At the front and rear of a toy gearbox, a strap that ties the two halves together needs a foothold on the round bar below it, and this piece provides it. Taking the bar's axis as datum (millimetres, y away from the gearbox, z up), the bar has a neck between shoulders 4.6 apart, which tapers toward the seam from 3.54 to 3.5 in one half of the gearbox and from 3.38 to 3.33 in the other, and can be threaded only while the gearbox is open; the gearbox wall stands at y -0.8 from z 8.9 to 15.1, and the 4 wide strap has a slanted inner face from (0.1, 14.6) to (2.9, 5.6), with 1.9 holes along y at z 12.3 and 7.7. A child presses the strap on with up to 50 N and pulls it off again by hand; 200,000 pieces a year.

The bar can be threaded while the gearbox is open, so a closed ring does the job: once the halves meet, the shoulders trap it and it needs no fastener. It is 4.4 mm wide, which leaves 0.1 mm at each shoulder. Its bore grips the thicker half of the neck by up to 0.04 mm and clears the other, which slips in as the gearbox is closed. The outside is 8.6 mm across and set 0.8 mm outward, and at least 1.5 mm of wall remains round the 3.5 mm bore.

A solid stem fills the wedge between gearbox and strap. It stands only 0.05 mm off the gearbox wall, so the thumb's 50 N goes into that wall and does not twist the ring on its bar.

Two pegs of 1.915 mm grip the strap's 1.9 mm holes and stand about 1.7 mm out of the slanted face. The piece is moulded in ABS and parted through the pegs' axes, so they need no slide. The same piece, turned round, serves both ends.

CAD program (CadQuery, mm):

```python
"""Clamp. A ring, trapped between the shoulders of the shells' low bars; its stem carries the strap. Drawn for the rear.
The origin lies inside the gearbox; the bar's axis, the datum of the brief, is at y 16.8, z -23.1."""

import cadquery as cq

PRESS = 0.015
BOX_Y = 16
SILL_BOTTOM = -14.2
LOW_BAR = (16.8, -23.1)
SEAT_D = 3.5
CLAMP_W = 4.4
STRAP_PEG_D = 1.9
STRAP_LOW_PEGS = (-10.8, -15.4)
STRAP_KNEE, STRAP_FOOT = (16.9, -8.5), (19.7, -17.5)  # ends of the slanted face that lies on the clamp


def side(x):
    return cq.Workplane("YZ", origin=(x, 0, 0))


def front(y):
    """Sketches in (x, z); a positive height runs forward."""
    return cq.Workplane("XZ", origin=(0, y, 0))


y, z = LOW_BAR
ring = side(-CLAMP_W / 2).center(y + 0.8, z + 0.2).circle(8.6 / 2).extrude(CLAMP_W)
stem = (
    side(-CLAMP_W / 2)
    .polyline([(y + 5.1, z + 0.2), (y + 5.2, STRAP_FOOT[1] - 0.1), (STRAP_FOOT[0], STRAP_FOOT[1] - 0.1), STRAP_FOOT, STRAP_KNEE,
               (BOX_Y + 0.05, STRAP_KNEE[1]), (BOX_Y + 0.05, SILL_BOTTOM), (y + 0.8, z + 3)])
    .close()
    .extrude(CLAMP_W)
)
seat = side(0).center(y, z).circle(SEAT_D / 2).extrude(CLAMP_W, both=True)

piece = (
    ring.union(stem)
    .cut(seat)
    .edges("%CIRCLE")
    .edges(cq.selectors.RadiusNthSelector(0))
    .chamfer(0.15)
)

for z, tip in zip(STRAP_LOW_PEGS, (19.3, 20.7)):
    peg = (
        front(STRAP_KNEE[0])
        .center(0, z)
        .circle((STRAP_PEG_D + PRESS) / 2)
        .extrude(STRAP_KNEE[0] - tip)
        .faces(">Y")
        .edges()
        .chamfer(0.4)
    )
    piece = piece.union(peg)

result = piece
```
